- Front wheel of a toy robot's boot: it must roll forward and lock backward, with less than 3 mm of travel at the tread before it locks.
- It spins dry on a fixed 2 mm steel axle between two bosses 12.4 mm apart. Take the middle between them as the datum, with plus toward the toy's left in both boots.
- A soft tyre is stretched on: 13 mm outside, 9.9 mm inside when free, from -5.4 to 1.4.
- A pawl comes down on it from above, on a pin 10.5 mm behind the axle and 7 mm higher. The pawl's nose covers 3.3 to 5.5, and each piece may shift 0.2 mm endways.
- Nothing but the tyre may touch the floor.
- Worst load: the whole toy, 2.5 N, on one wheel with full grip.
- Need: 200,000 a year.

Travel before locking sets the teeth. A 13 mm tread is 40.8 mm round, so 14 teeth would just do. I take 16, which gives 2.55 mm.

Full grip puts 2.5 × 6.5 = 16 N·mm on the wheel, or about 3.3 N on one tooth. Teeth 0.9 mm high and 3 mm wide carry that easily. They have a radial face to lock on and a long slope for the pawl to ride over.

Wheel and teeth are one acetal moulding, which runs dry on steel. The bore is 2.15 mm, and the hub is 12 mm long to keep the wheel upright with 0.2 mm at each end.

The tyre's seat is 10.2 mm across, so the tyre stays stretched. A flange of 11.8 mm stops it from creeping into the teeth, and stays clear of the floor. The rim under the tyre is about 1.2 mm thick, joined to the hub by a web at the toothed end.

The part in build123d (millimetres):

```python
"""Ratchet wheel."""

import math
from build123d import *

def polar(r, degrees, about=(0, 0)):
    return (about[0] + r * math.cos(math.radians(degrees)), about[1] + r * math.sin(math.radians(degrees)))


RUN = 0.15  # play of the wheel on its axle, dry
PIN_D = 2
WHEEL_D = 13
WHEEL_HALF = 6
TYRE_T = 1.4
RATCHET_TEETH = 16
RATCHET_R = 5.4
RATCHET_ROOT = 4.5
RATCHET_Z = (2.5, 5.5)


def segments(points):
    """Start, middle and end of each line and arc through corners (X, Y), or (X, Y, radius) where they are rounded."""
    area = sum(a[0] * b[1] - a[1] * b[0] for a, b in zip(points, (*points[1:], points[0])))
    corners = [(Vector(p[:2]), p[2] if len(p) > 2 else 0) for p in (points if area > 0 else points[::-1])]
    arcs, out = [], []
    for (a, _), (b, r), (c, _) in zip(corners[-1:] + corners, corners, corners[1:] + corners[:1]):
        u, v = (a - b).normalized(), (c - b).normalized()
        half = math.acos(max(u.dot(v), -1)) / 2
        arcs.append((b + u * r / math.tan(half), b + (u + v).normalized() * (r / math.sin(half) - r) if r else b, b + v * r / math.tan(half)))
    for arc, onward in zip(arcs, arcs[1:] + arcs[:1]):
        out += [arc, (arc[2], (arc[2] + onward[0]) / 2, onward[0])]
    return [s for s in out if (s[0] - s[2]).length > 1e-6]


def outline(points):
    """A flat face through such corners."""
    face = Face(Wire([Edge.make_line(a, c) if (a + c - b * 2).length < 1e-9 else Edge.make_three_point_arc(a, b, c) for a, b, c in segments(points)]))
    return face if face.normal_at().Z > 0 else -face


def half_section(profile):
    """A face to revolve about Z, through corners (radius, height) or (radius, height, fillet)."""
    return Plane.XZ * outline(profile)


seat, pitch = WHEEL_D / 2 - TYRE_T, 360 / RATCHET_TEETH
with BuildPart() as wheel:
    revolve(half_section(((0, -WHEEL_HALF), (1.9, -WHEEL_HALF), (2.1, 1), (seat - 1.3, 1), (seat - 1.2, -5.5), (seat - 0.3, -5.5), (seat, -5.2),
                          (seat, 1.4), (5.9, 1.4), (5.9, RATCHET_Z[0]), (2, RATCHET_Z[0]), (1.9, WHEEL_HALF), (0, WHEEL_HALF))))
    with BuildSketch(Plane.XY.offset(RATCHET_Z[0])):
        Polygon(*(polar(r, k * pitch + a) for k in range(RATCHET_TEETH) for r, a in ((RATCHET_ROOT, 0), (RATCHET_R, 0), (RATCHET_R, 3))),
                align=None)
    extrude(amount=RATCHET_Z[1] - RATCHET_Z[0])
    Hole((PIN_D + RUN) / 2)

result = wheel.part
```
